Inside a round tool holder an inner ring rolls on four rollers, and this part closes them in. Datum: the ring's axis; angles run anticlockwise, seen from the rollers' side.

You sit in a recess 178 mm across and 3 mm deep. Four M3 threads lie at 83 mm radius, from 22.5 degrees in steps of 90. The rollers' 4 mm axles stand 2.7 mm up into the recess at 80.5 mm radius, from 45 degrees in steps of 90; hold their ends. The inner ring, from 63 to 76 mm radius, turns 0.75 mm below the recess's floor.

An M10 × 1 locking plunger must be held at 68 mm radius, 110 degrees. Its thread is 7 mm long, with a 4 mm distance ring under its hexagon, and its pin reaches 5 mm past the recess's floor into the inner ring. It takes 294 N sideways. Keep clear of the tool inside 55 mm radius, and leave the outer face flush. 150 a year.

Everything here lies in one plane, so the cover is a flat 3 mm plate of 6061, laser cut and then drilled, countersunk and tapped. It fills the recess and ends flush.

Outside it measures 177.6 mm, 0.2 mm clear all round. The opening is 130 mm, so the plate covers the inner ring's face from 65 mm radius outward.

The plunger's hole reaches in to 63 mm radius and would break through that edge. A round lobe of 9 mm radius leaves 4 mm of metal about the thread; it ends at 59 mm, outside the tool's space.

Three millimetres give three turns of the fine M10 thread. The lock's 294 N bears on 10 × 3 mm, about 10 MPa. It acts on the pin, 4.4 mm from the plate's middle, and so also tips the plunger with 1.3 N m. Left to the thread alone, that adds 6 × 1290 / (10 × 3²), about 86 MPa, at the thread's ends: 96 MPa in all, against the 240 MPa at which 6061-T6 yields.

Holes of 4.1 mm steady the axles' ends. The M3 screws are countersunk, which keeps the outer face flat.

CAD program (CadQuery, mm):

```python
"""Ring cover."""

from math import cos, radians, sin
import cadquery as cq

SLIP = 0.1
CLEAR = {3: 3.4, 4: 4.5, 5: 5.5, 6: 6.6, 8: 9, 10: 11, 12: 13.5}
SINK = 2.24  # ISO 10642 head, in diameters
SMALL_PLUNGER_D = 10
RING_MOUTH = 130
COVER_D = 178
COVER_T = 3
COVER_PCD = 166
INNER_D = 152
ROLLERS = 4
ROLLER_D = 9
ROLLER_AXLE_D = 4
ROLLER_TURN, COVER_SCREW_TURN = 45, 22.5
ROLL_LOCK_R = 68
ROLL_LOCK_TURN = 110
COVER_LOBE_R = 9
ROLLER_R = (INNER_D + ROLLER_D) / 2 + 0.03


def polar(radius, angle):
    return radius * cos(radians(angle)), radius * sin(radians(angle))


ROLLER_PLACES = [polar(ROLLER_R, ROLLER_TURN + 360 / ROLLERS * k) for k in range(ROLLERS)]
COVER_SCREWS = [polar(COVER_PCD / 2, COVER_SCREW_TURN + 90 * k) for k in range(4)]
ROLL_LOCK_AT = polar(ROLL_LOCK_R, ROLL_LOCK_TURN)


part = (
    cq.Workplane("XY")
    .circle(COVER_D / 2 - 0.2)
    .circle(RING_MOUTH / 2)
    .extrude(COVER_T)
    .moveTo(*ROLL_LOCK_AT)
    .circle(COVER_LOBE_R)
    .extrude(COVER_T)
)

# M10x1 for the roll lock
part = (
    part.faces(">Z")
    .workplane(origin=(0, 0, 0))
    .pushPoints([ROLL_LOCK_AT])
    .hole(SMALL_PLUNGER_D)
)

# countersunk from below, where the workplane's y axis points to -Y
part = (
    part.faces("<Z")
    .workplane(origin=(0, 0, 0))
    .pushPoints([(x, -y) for x, y in COVER_SCREWS])
    .cskHole(CLEAR[3], SINK * 3, 90)
)

part = (
    part.faces(">Z")
    .workplane(origin=(0, 0, 0))
    .pushPoints(ROLLER_PLACES)
    .hole(ROLLER_AXLE_D + SLIP)
)

result = part
```
